Rear cover for a servo motor's encoder, sealed to IP65; 20,000 a year. Datum: the motor's rear face, z rearward, Y up.

- Outline: 60 mm square. Drivers for the mounting screws pass at (±24.75, ±24.75), needing 5 mm radius.
- Gasket 1 mm thick, to be squeezed to 0.8.
- M2.5 threads, 4 deep, at (16, 26.3) and every 90°, outside the gasket's sealed room. Screws are 20 mm long, with 0.6 mm washers.
- The motor's own tie screws lie in notches of its rear face, at (-16, 26.3) and every 90°. Each notch reaches 3.4 mm inward from its screw's axis and is open to the outside, so the gasket has no backing there.
- Inside: a 47 mm board up to z = 11.6, its connector to 15.8, and a loop of wire at 18.5.
- On top sits a socket: base 17.4 x 14 mm, underside at y = 32, centre x = -9.3, z = 12.9. Its O-ring, 8 x 1.5, lies 1.2 mm further back, with five wires inside it. Two 1.7 mm tapping screws reach 4 mm in, at (x, z) = (-15.8, 8.1) and (-2.8, 17.7).

A closed box with a socket seat on its side is a moulding. I use PBT-GF30 V0, as it is stiff under the gasket and flame-retardant round electronics. A slide forms the seat.

The side and end walls are 2 mm and the cover is 21.7 mm long, which leaves room over the wire loop. The corner channels, of 5.5 mm radius, let the drivers pass.

Stops, 5 mm across and 0.8 high, stand below the rim at each screw and come to rest on the motor. They set the gasket's squeeze at 20 %, however hard the screws are turned. Notches in the rear put the screw seats 15.7 mm above the rim, so 20 mm screws enter their threads by 2.9 mm. The inside steps round the notches.

The socket sits 1 mm deep in a raised pad. The O-ring's recess is 1.15 mm deep, a squeeze of 23 %. A 7.6 mm well inside it takes the wires. The tapping screws' holes end outside the sealed room, so they open no path for water.

The part in FreeCAD (millimetres):

```python
"""Encoder cover. Its rim is z = 0, which lies 0.8 rearward of the motor's rear face."""

import math
import FreeCAD as App
import Part
from FreeCAD import Vector

SIZE = 60
CHANNEL_R = 5.5  # the corner channels clear the mounting screws
FLAT = 19.25  # half the width of a side
MOULD_DRAFT = 0.6
SCREW_X, SCREW_Y = 16, 26.3  # tie screws at -X of each side, cover screws at +X
GASKET_GAP = 0.8
COVER_L = 21.7
COVER_WALL, COVER_EDGE_R, COVER_END_R, COVER_RIM_R = 2, 2, 1, 0.5
COVER_ROOM_D, COVER_RIB = 51.6, 1.5
BAY_TIE_X, BAY_SCREW_X = 11.3, 12
COVER_INSIDE_R, BAY_R, CORNER_CORE_R = COVER_WALL / 2, 1.4, 1.1  # inside corners: at the floor and the steps, up the bays, up the blind cores
NOTCH_X, NOTCH_Y, NOTCH_R, NOTCH_Z = 11.5, 23.2, 3, 15.7
COVER_HOLE, STOP_D = 2.8, 5
PAD_X, PAD_Z, PAD_SIZE, PAD_R = -9.3, 12.1, (19.4, 16.6), 3.2
PAD_TOP, PAD_SEAT, PAD_RIM_R, PAD_FOOT_R = 33, 32, 0.4, 0.6
ORING_SEAT_D = 11.3
ORING_SEAT = 1.15
WELL_D, WELL_Y, WELL_OFFSET = 7.6, 29.5, 1.2
PILOT_HOLE, PILOT_DEPTH, SCREW_RIB_W = 1.3, 4.6, 3.4  # for the socket's screws
BASE_SIZE = (17.4, 14)
BASE_R = 2.2
CORNER_X, CORNER_Y = 6.5, 4.8
Z = Vector(0, 0, 1)


def fourfold(x, y):
    return [(x, y), (-y, x), (-x, -y), (y, -x)]


def slope(angle):
    return math.tan(math.radians(angle))


def bearing(x, y):
    return math.degrees(math.atan2(y, x))


COVER_SCREW_AT = fourfold(SCREW_X, SCREW_Y)
SOCKET_SCREW_AT = [(CORNER_X, -CORNER_Y), (-CORNER_X, CORNER_Y)]


def outline(arcs, inset=0, z=0):
    """A closed wire of arcs joined by tangent lines, counterclockwise.

    Each arc is (x, y, radius, start, end): its centre, its radius (negative if
    it is concave) and the directions of the outward normal at its ends.
    """
    points = []
    for x, y, r, start, end in arcs:
        angles = [math.radians(a) for a in (start, (start + end) / 2, end)]
        points.append([Vector(x + (r - inset) * math.cos(a), y + (r - inset) * math.sin(a), z) for a in angles])
    edges = []
    for k, (first, middle, last) in enumerate(points):
        before = points[k - 1][2]
        if before.distanceToPoint(first) > 1e-6:
            edges.append(Part.LineSegment(before, first).toShape())
        edges.append(Part.Arc(first, middle, last).toShape())
    return Part.Wire(edges)


def rounded_rectangle(width, height, r, x=0, y=0):
    """The arcs of a rectangle with rounded corners about (x, y)."""
    dx, dy = width / 2 - r, height / 2 - r
    return [
        (x + dx, y + dy, r, 0, 90),
        (x - dx, y + dy, r, 90, 180),
        (x - dx, y - dy, r, 180, 270),
        (x + dx, y - dy, r, 270, 360),
    ]


def all_round(arcs):
    """The arcs of one quarter, repeated on all four sides."""
    return [(*fourfold(x, y)[k], r, start + 90 * k, end + 90 * k) for k in range(4) for x, y, r, start, end in arcs]


def quarter_turns(shape):
    return [shape.rotated(Vector(0, 0, 0), Z, 90 * k) for k in range(4)]


def section(edge_r):
    """The body's outline: a square with four corner channels."""
    side, flat, channel = SIZE / 2 - edge_r, FLAT - edge_r, FLAT + CHANNEL_R
    return all_round([
        (side, flat, edge_r, 0, 90),
        (channel, channel, -CHANNEL_R, 90, 0),
        (flat, side, edge_r, 0, 90),
    ])


def drafted(arcs, length, angle):
    """An outline extruded with draft: a positive angle narrows it on its way."""
    return Part.makeLoft([outline(arcs), outline(arcs, length * slope(angle), length)], True, True)


def cored(d, length):
    """A moulded screw hole that stands on z = 0 and widens toward it."""
    return Part.makeCone(d / 2 + length * slope(MOULD_DRAFT), d / 2, length)


def corner_notch(x, y, radius):
    """The outline of a recess that is open to one side and to the channel beside it."""
    return rounded_rectangle(12, 12, radius, x + math.copysign(6, x), y + 6)


def rounded_core(arcs, depth, radius):
    """A drafted core that stands on z = 0, with its end's edges rounded."""
    core = drafted(arcs, depth, MOULD_DRAFT)
    return core.makeFillet(radius, [e for e in core.Edges if e.CenterOfMass.z > depth - 0.01])


def cover_room():
    """The cover's inside: a round chamber with four bays, a step under each screw's notch, and a blind core behind each tie screw."""
    reach, depth = SIZE / 2 - COVER_WALL, COVER_L - COVER_WALL
    room_r = COVER_ROOM_D / 2

    # the bays' sides meet the round wall with a radius of 1
    screw_x, tie_x = BAY_SCREW_X + 1, -BAY_TIE_X - 1
    screw_y = math.sqrt((room_r + 1) ** 2 - screw_x ** 2)
    tie_y = math.sqrt((room_r + 1) ** 2 - tie_x ** 2)
    screw_a, tie_a = bearing(screw_x, screw_y), bearing(tie_x, tie_y)
    tie_side = [
        (BAY_R - BAY_TIE_X, reach - BAY_R, BAY_R, 90, 180),
        (tie_x, tie_y, -1, 180, tie_a),
    ]
    chamber = all_round([
        (screw_x, screw_y, -1, screw_a, 0),
        (BAY_SCREW_X - BAY_R, reach - BAY_R, BAY_R, 0, 90),
        *tie_side,
        (0, 0, room_r, tie_a, screw_a + 90),
    ])

    # above the steps, the room keeps a wall's thickness from the notches
    slot_x, slot_y, slot_r = NOTCH_X + NOTCH_R, NOTCH_Y + NOTCH_R, NOTCH_R + COVER_WALL
    far, near = math.hypot(slot_x, slot_y), room_r - BAY_R
    turn = math.acos((far ** 2 + near ** 2 - (slot_r + BAY_R) ** 2) / (2 * far * near))
    round_a = bearing(slot_x, slot_y) - math.degrees(turn)
    round_x, round_y = near * math.cos(math.radians(round_a)), near * math.sin(math.radians(round_a))
    slot_a = bearing(slot_x - round_x, slot_y - round_y)
    dome = all_round([
        (round_x, round_y, BAY_R, round_a, slot_a),
        (slot_x, slot_y, -slot_r, slot_a, 0),
        (slot_x - slot_r - BAY_R, reach - BAY_R, BAY_R, 0, 90),
        *tie_side,
        (0, 0, room_r, tie_a, round_a + 90),
    ])

    core_r = room_r + COVER_RIB
    right, left = -BAY_TIE_X - COVER_RIB - CORNER_CORE_R, COVER_WALL - FLAT + CORNER_CORE_R
    right_y = math.sqrt((core_r + CORNER_CORE_R) ** 2 - right ** 2)
    left_y = math.sqrt((core_r + CORNER_CORE_R) ** 2 - left ** 2)
    right_a, left_a = bearing(right, right_y) + 180, bearing(left, left_y) + 180
    core = [
        (right, reach - CORNER_CORE_R, CORNER_CORE_R, 0, 90),
        (left, reach - CORNER_CORE_R, CORNER_CORE_R, 90, 180),
        (left, left_y, CORNER_CORE_R, 180, left_a),
        (0, 0, -core_r, left_a, right_a),
        (right, right_y, CORNER_CORE_R, right_a, 360),
    ]

    x, y = SOCKET_SCREW_AT[1]
    rib_end = PAD_Z + y - SCREW_RIB_W / 2
    rib_ends = []  # it keeps this socket screw's hole blind
    for z in (depth, rib_end):
        inset = (depth - z) * slope(MOULD_DRAFT)
        x1, x2 = PAD_X - x - SCREW_RIB_W / 2 + inset, PAD_X - x + SCREW_RIB_W / 2 - inset
        y1 = PAD_SEAT - PILOT_DEPTH - 1 + inset
        y2 = PAD_SEAT - PILOT_DEPTH - 1 + COVER_WALL - inset
        rib_ends.append(Part.makePolygon([Vector(x1, y1, z), Vector(x2, y1, z), Vector(x2, y2, z), Vector(x1, y2, z), Vector(x1, y1, z)]))
    rib = Part.makeLoft(rib_ends, True, True)

    under_steps = rounded_core(chamber, NOTCH_Z - COVER_WALL, COVER_INSIDE_R)
    between_steps = rounded_core(dome, depth, COVER_INSIDE_R)
    corner = rounded_core(core, depth, COVER_RIB / 2)
    room = under_steps.fuse(between_steps).removeSplitter().cut(rib)
    return room.multiFuse(quarter_turns(corner))


def pad_plane(y):
    """A placement on the cover's socket pad, with the socket's own X and Y."""
    return App.Placement(Vector(PAD_X, y, PAD_Z), App.Rotation(Vector(0, 1, 1), 180))


def pad_room():
    """The seat of the encoder socket, its O-ring's recess, the well for its leads and two screw holes that end outside the sealed room."""
    seat = Part.Face(outline(rounded_rectangle(BASE_SIZE[0] + 0.2, BASE_SIZE[1] + 0.2, BASE_R + 0.1)))
    seat = seat.extrude(Vector(0, 0, PAD_TOP - PAD_SEAT))
    well_depth = PAD_SEAT - WELL_Y
    tools = [
        Part.makeCylinder(ORING_SEAT_D / 2, ORING_SEAT, Vector(0, WELL_OFFSET, -ORING_SEAT)),
        Part.makeCylinder(WELL_D / 2, well_depth, Vector(0, WELL_OFFSET, -well_depth)),
    ]
    for x, y in SOCKET_SCREW_AT:
        tools.append(Part.makeCylinder(PILOT_HOLE / 2, PILOT_DEPTH, Vector(x, y, -PILOT_DEPTH)))
    length = COVER_WALL + 0.5
    bottom = -well_depth - length
    passage = Part.makeCylinder(WELL_D / 2, length, Vector(0, WELL_OFFSET, bottom))
    side = Part.makeBox(WELL_D, 2 * WELL_D, length, Vector(BAY_TIE_X + PAD_X - 0.3, -WELL_D, bottom))
    tools.append(passage.cut(side))
    room = seat.multiFuse(tools).removeSplitter()
    return room.transformed(pad_plane(PAD_SEAT).toMatrix())


screw_hole = cored(COVER_HOLE, NOTCH_Z + GASKET_GAP)

cover = drafted(section(COVER_EDGE_R), COVER_L, MOULD_DRAFT)
cover = cover.makeFillet(COVER_END_R, [e for e in cover.Edges if e.CenterOfMass.z > COVER_L - 0.01])
cover = cover.makeFillet(COVER_RIM_R, [e for e in cover.Edges if e.CenterOfMass.z < 0.01])

notch = drafted(corner_notch(NOTCH_X, NOTCH_Y, NOTCH_R), COVER_L / 2, -1).translated(Vector(0, 0, NOTCH_Z))
for tool in quarter_turns(notch):
    cover = cover.cut(tool)

pad_start = SIZE / 2 - COVER_WALL
pad = drafted(rounded_rectangle(*PAD_SIZE, PAD_R), PAD_TOP - pad_start, MOULD_DRAFT)
cover = cover.fuse(pad.transformed(pad_plane(pad_start).toMatrix())).removeSplitter()


def at_pad_foot(vertex):
    return (
        pad_start < vertex.Y < SIZE / 2 + 0.5
        and abs(vertex.X - PAD_X) < PAD_SIZE[0] / 2 + 0.1
        and abs(vertex.Z - PAD_Z) < PAD_SIZE[1] / 2 + 0.1
    )


cover = cover.makeFillet(PAD_FOOT_R, [e for e in cover.Edges if all(at_pad_foot(v) for v in e.Vertexes)])
cover = cover.makeFillet(PAD_RIM_R, [e for e in cover.Edges if e.CenterOfMass.y > PAD_TOP - 0.01])

cover = cover.cut(cover_room())
cover = cover.cut(pad_room())

# stops that set the gasket's squeeze
stops = [Part.makeCylinder(STOP_D / 2, GASKET_GAP, Vector(x, y, -GASKET_GAP)) for x, y in COVER_SCREW_AT]
cover = cover.multiFuse(stops).removeSplitter()
for x, y in COVER_SCREW_AT:
    cover = cover.cut(screw_hole.translated(Vector(x, y, -GASKET_GAP)))

result = cover.removeSplitter()
Part.show(result)
```
